Inside a vehicle's electrical cabinet an arm controller of 2.5 kg needs something to stand on, 50 times a year. Four posts surround the space: their inner faces are 466 mm apart across the vehicle, and their middles 222 mm apart along it. Each post has an M4 thread in the middle of its inner face, 722 mm above the floor. The controller is 173 mm long, 252 mm wide and 67 mm high. Its four M4 feet are 110 mm apart lengthwise and 268 mm across, and their centre lies 114 mm behind the front posts' middle and 50 mm left of the centreline. A control box below ends at 672 mm, and cables need the space above 785 mm. The posts are welded, so their threads may be 0.7 mm out.

This is a bracket that nobody sees, so I take 2 mm galvanised sheet, which needs no coating after cutting. It is laser-cut and folded up at both sides into a tray 250 mm long. The flanges are 34 mm high and are screwed to the posts.

The floor's underside is at 700 mm, 28 mm above the control box, and the controller's top comes to 769 mm. If all 25 N stood at mid-span, the sheet would sag by 1.5 mm, so it needs no ribs.

The tray's flange holes are 5.5 mm for M4 screws, and that play, 0.75 mm each way, takes up the welded posts' error along the vehicle and in height. It does nothing across the vehicle: if both posts stand 0.7 mm too far in, 464.6 mm is left between them, and a tray only 0.1 mm short of the posts on each side would be 1.2 mm too wide to go in. So it is 464 mm over the flanges, 1 mm short on each side. Slotted shims, slipped over the screws from above before these are tightened, fill the gap that is left: 1 mm at each screw, or 0.3 to 1.7 mm where the posts are out.

Nobody can hold a nut under the shelf once it is in. So four self-clinching M4 nuts are pressed into 5.4 mm holes, and the controller is screwed down from above, on the bench.

The model, in build123d:

```python
"""Shelf, where it sits in the vehicle: x runs rearward from the vehicle's middle (the front posts' middle is at 296), y to the right from the centreline, z up from the floor."""

import math
from functools import cache
from build123d import *

HALF_W = 295  # over the side skins
SEAM_X = 518  # the rear posts' middle
SKIN = 2
CABINET_X = 274
PEDESTAL_TUBE = (40, 60)
PEDESTAL_X = (CABINET_X + SKIN + PEDESTAL_TUBE[0] / 2, SEAM_X)
PEDESTAL_Y = HALF_W - SKIN - PEDESTAL_TUBE[1] / 2
PEDESTAL_INNER_Y = PEDESTAL_Y - PEDESTAL_TUBE[1] / 2
CONTROLLER, CONTROLLER_AT = (173, 252, 67), (410, -50)
SHELF_Z, SHELF_SCREW_Z = 700, 722
SHELF_GAP = 1  # to the posts on each side, as these may stand 0.7 too far in; shims at the screws fill it
CLEAR = {3: 3.4, 4: 4.5, 5: 5.5, 6: 6.6, 8: 9, 10: 11}
CLINCH_D = 5.4  # the hole for a self-clinching M4 nut
DOWN = (Align.CENTER, Align.CENTER, Align.MAX)
CUT = Mode.SUBTRACT


def frame(origin, z=(0, 0, 1), x=None):
    return Location(Plane(origin, x_dir=x, z_dir=z))


def on(face, points):
    """Places in the x and y of a face, which is a Location or a height."""
    face = face if isinstance(face, Location) else Pos(0, 0, face)
    return [face * Pos(*p) for p in points]


def holes(places, d, depth):
    """Holes that run in against each place's z."""
    with Locations(*places):
        Cylinder(d / 2, depth, align=DOWN, mode=CUT)


def shifted(points, by):
    """A polyline moved to its left."""
    ways = [(Vector(*b) - Vector(*a)).normalized() for a, b in zip(points, points[1:])]
    lefts = [Vector(-w.Y, w.X) for w in ways]
    mitres = [lefts[0], *((a + b) / (1 + a.dot(b)) for a, b in zip(lefts, lefts[1:])), lefts[-1]]
    return [tuple(Vector(*p) + m * by)[:2] for p, m in zip(points, mitres)]


def bent(points, radii, by=0):
    """The edges of a polyline with round corners, moved to its left."""
    turns = [math.copysign(1, (b[0] - a[0]) * (c[1] - b[1]) - (b[1] - a[1]) * (c[0] - b[0])) for a, b, c in zip(points, points[1:], points[2:])]
    corners = [Vector(*p) for p in shifted(points, by)]
    edges, start = [], corners[0]
    for a, b, c, r, turn in zip(corners, corners[1:], corners[2:], radii, turns):
        into, out = (b - a).normalized(), (c - b).normalized()
        tangent = max(r - turn * by, 0.5) * math.tan(math.radians(into.get_angle(out)) / 2)
        edges += [Edge.make_line(start, b - into * tangent), Edge.make_tangent_arc(b - into * tangent, into, b + out * tangent)]
        start = b + out * tangent
    return edges + [Edge.make_line(start, corners[-1])]


def band(points, radii, near, far):
    """The section of a bent strip that lies between two distances to the left of a polyline."""
    a, b = bent(points, radii, near), bent(points, radii, far)
    return Face(Wire([*a, Edge.make_line(a[-1] @ 1, b[-1] @ 1), *b, Edge.make_line(b[0] @ 0, a[0] @ 0)]))


def strip(points, t):
    """The section of sheet that is folded along a polyline, with the stock on its left."""
    turns = [(b[0] - a[0]) * (c[1] - b[1]) - (b[1] - a[1]) * (c[0] - b[0]) for a, b, c in zip(points, points[1:], points[2:])]
    return band(points, [2 * t if turn > 0 else t for turn in turns], 0, t)


def side(x, z, s=-1, y=HALF_W):
    """A place on a side: z looks out, y up."""
    return frame((x, s * y, z), (0, s, 0), (-s, 0, 0))


SHELF_SCREWS = [side(x, SHELF_SCREW_Z, -s, SKIN + SHELF_GAP - PEDESTAL_INNER_Y) for x in PEDESTAL_X for s in (-1, 1)]
CONTROLLER_FEET = [(x, s * (CONTROLLER[1] / 2 + 8)) for x in (-55, 55) for s in (-1, 1)]
SHELF_NUTS = [(CONTROLLER_AT[0] + x, CONTROLLER_AT[1] + y) for x, y in CONTROLLER_FEET]


@cache
def shelf_blank():
    y, top = PEDESTAL_INNER_Y - SHELF_GAP, SHELF_SCREW_Z + 12
    with BuildPart() as shelf:
        extrude(Plane.YZ.offset(PEDESTAL_X[0] - 14) * strip([(-y, top), (-y, SHELF_Z), (y, SHELF_Z), (y, top)], SKIN), amount=PEDESTAL_X[1] - PEDESTAL_X[0] + 28, dir=(1, 0, 0))
        holes(SHELF_SCREWS, CLEAR[5], SKIN)
    return shelf.part


@cache
def make_shelf():
    with BuildPart() as shelf:
        add(shelf_blank())
        holes(on(SHELF_Z + SKIN, SHELF_NUTS), CLINCH_D, SKIN)
    return shelf.part


result = make_shelf()
```
